- Closes the oval cylinder of a gripper, on the face that bolts to the robot.
- Datum: centre of its seat in the housing; up is toward the robot.
- The robot's plate lies 10 above the seat.
- Bore mouth: 151.6 x 121.6 mm, R54.8.
- Piston at its highest: rim 6.5 below the seat; crown, 133 x 103 mm, R45.5, 0.5 above it.
- Keep clear of the robot's 22 mm sleeves, in seats with 23 mm mouths, at (-90, -48) and (90, 48).
- Two 5 mm air passages rise at x ±53, y -57.5. They should serve as hose-free M5 ports, sealed by 5 x 1.5 O-rings.
- Two 4 mm switches slide in from above at x ±3, in the front face at y -70, up to 5.2 deep.
- Pressure: 8 bar, 12.7 kN, with or without the robot's plate behind it.
- 300 a year.

With only 10 mm between seat and robot, nothing may stand proud, so six countersunk M8 screws hold the cover, at 2.1 kN each. They stand close round the bore. The outline follows them and draws in to a waist about 3 mm clear of the sleeve seats.

The plate is 7075-T6, milled inside first and then hard anodised. A 1 mm recess gives the piston's crown 0.5 mm of air and leaves 9 mm of metal to resist the pressure.

A spigot 5.5 mm deep centres the cover in the bore with 0.1 mm of play a side, and stops 1 mm above the piston's rim. Its groove squeezes a 2 mm cord to 1.55 mm, so the seal doesn't depend on how flat the seat is.

The air passages run on through the cover as M5 ports, with ring seats 8 mm wide and 1.15 deep underneath. A notch 15 mm wide and 6 deep lets the switches in.

CAD program (build123d, mm):

```python
"""Cylinder cover. The origin is on the face that lies on the housing."""

from math import radians, tan
from build123d import *

CLEARANCE = {3: 3.4, 4: 4.5, 5: 5.5, 8: 9, 12: 13, 16: 17}
DRILL_POINT = 140
SINK = 0.1  # countersunk heads lie this far below the face
LEAD_IN, SEAM = 0.5, 0.4  # chamfers of fits, and of edges that show
WIDTH = 140
PORT_X = 53
BORE_L = 150
BORE_W = 120
BORE_R = 54
RELIEF = 0.8
AIR_Y = -57.5
COVER_L, COVER_T, COVER_PLAY = 140, 10, 0.2
WAIST_X, WAIST_FROM_Y, WAIST_TO_Y, WAIST_R, STEP_Y = 75.5, 54, 40, 10, 62  # between the corner screws and the sleeve seats
BULGE_X, BULGE_Y, BULGE_R, BULGE_BLEND = 94, 16, 40, 20  # follows the bore's ends
NOTCH_W, NOTCH_DEPTH, NOTCH_R, NOTCH_CHAMFER = 15, 6, 3.5, 0.8
SPIGOT_H, SPIGOT_WALL, SPIGOT_PLAY, COVER_RECESS = 5.5, 7, 0.1, 1
COVER_GLAND = 1.55
COVER_GROOVE_W = 2.65
COVER_SEAL_DROP = 2.65
COVER_SCREWS = [(way * x, y) for way in (-1, 1) for x, y in ((65, -50), (83, 0), (65, 50))]  # M8
AIR_SEAT_D = 8
AIR_SEAT_DEPTH = 1.15


def point_length(d):
    return d / 2 / tan(radians(DRILL_POINT / 2))


def sunk_d(d):
    """Mouth of the countersink for an ISO 10642 head."""
    return 2.24 * d + 2 * SINK


class Drilling(BasePartObject):
    """A round hole down from the face, through corners (diameter, depth); pointed, it ends in the drill's cone."""

    def __init__(self, *corners, pointed=False):
        d, depth = corners[-1]
        with BuildPart() as hole:
            with BuildSketch(Plane.XZ):
                Polygon((0, 0), *[(w / 2, -z) for w, z in corners], (0, -depth - pointed * point_length(d)), align=None)
            revolve(axis=Axis.Z)
        super().__init__(hole.part, mode=Mode.SUBTRACT)


def mouth(d, lead):
    return [(d + 2 * lead, 0), (d, lead)] if lead else [(d, 0)]


def plain_hole(d, depth, lead=0, pointed=False):
    Drilling(*mouth(d, lead), (d, depth), pointed=pointed)


def countersunk_hole(d, depth):
    Drilling((sunk_d(d), 0), (CLEARANCE[d], (sunk_d(d) - CLEARANCE[d]) / 2), (CLEARANCE[d], depth))


def top(x, y, z):
    return Plane((x, y, z))


def under(x, y, z):
    return Plane((x, y, z), x_dir=(1, 0, 0), z_dir=(0, 0, -1))


def oval(grow=0):
    """Length, width and radius of the cylinder's oval, grown all round."""
    return BORE_L + 2 * grow, BORE_W + 2 * grow, BORE_R + grow


def cover_outline(play=0, width=WIDTH):
    """Corners (x, y, radius) of the cylinder cover, or of its seat."""
    half = [(COVER_L / 2, width / 2, 0), (COVER_L / 2, STEP_Y, BULGE_BLEND), (WAIST_X, WAIST_FROM_Y, WAIST_R), (WAIST_X, WAIST_TO_Y, BULGE_BLEND), (BULGE_X, BULGE_Y, BULGE_R)]
    right = [(x - play, -y, r) for x, y, r in half] + [(x - play, y, r) for x, y, r in reversed(half)]
    return right + [(-u, -v, r) for u, v, r in right]


def notch_outline():
    """Corners (x, y, radius) of the cover's notch, drawn on into the air."""
    x, y = NOTCH_W / 2, NOTCH_CHAMFER - WIDTH / 2
    right = [(x + NOTCH_DEPTH, y - NOTCH_DEPTH, 0), (x, y, 0), (x, NOTCH_DEPTH - WIDTH / 2, NOTCH_R)]
    return right + [(-u, v, r) for u, v, r in reversed(right)]


def rounded_face(corners):
    with BuildSketch() as sketch:
        Polygon(*[c[:2] for c in corners], align=None)
        for x, y, r in corners:
            if r:
                fillet(sketch.vertices().sort_by_distance((x, y, 0))[0], r)
    return sketch.sketch


def round_edges(part, z):
    """The edges that lie at height z."""
    return part.edges().filter_by(Plane.XY).filter_by_position(Axis.Z, z - 0.01, z + 0.01)


def pocket_rim(part, z):
    """The rim of the one pocket in the face at height z."""
    faces = part.faces().filter_by(Plane.XY).filter_by_position(Axis.Z, z - 0.01, z + 0.01)
    return next(wire for face in faces for wire in face.inner_wires()).edges()


with BuildPart() as cover:
    extrude(rounded_face(cover_outline(COVER_PLAY)), amount=COVER_T)
    chamfer(round_edges(cover, 0) + round_edges(cover, COVER_T), SEAM)
    with BuildSketch():
        RectangleRounded(*oval(RELIEF - SPIGOT_PLAY))
    extrude(amount=-SPIGOT_H)
    chamfer(round_edges(cover, -SPIGOT_H), LEAD_IN)
    with BuildSketch(Plane.XY.offset(-COVER_SEAL_DROP)):
        RectangleRounded(*oval(1))
        RectangleRounded(*oval(RELIEF - COVER_GLAND), mode=Mode.SUBTRACT)
    extrude(amount=COVER_GROOVE_W / 2, both=True, mode=Mode.SUBTRACT)
    with BuildSketch(Plane.XY.offset(-SPIGOT_H)):
        RectangleRounded(*oval(-SPIGOT_WALL))
    extrude(amount=SPIGOT_H + COVER_RECESS, mode=Mode.SUBTRACT)
    chamfer(pocket_rim(cover, -SPIGOT_H), LEAD_IN)
    extrude(rounded_face(notch_outline()), amount=COVER_T, mode=Mode.SUBTRACT)
    with Locations(*[top(x, y, COVER_T) for x, y in COVER_SCREWS]):
        countersunk_hole(8, COVER_T)
    with Locations(under(-PORT_X, AIR_Y, 0), under(PORT_X, AIR_Y, 0)):  # M5 hose-free ports
        plain_hole(5, COVER_T)
        plain_hole(AIR_SEAT_D, AIR_SEAT_DEPTH)

result = cover.part
```
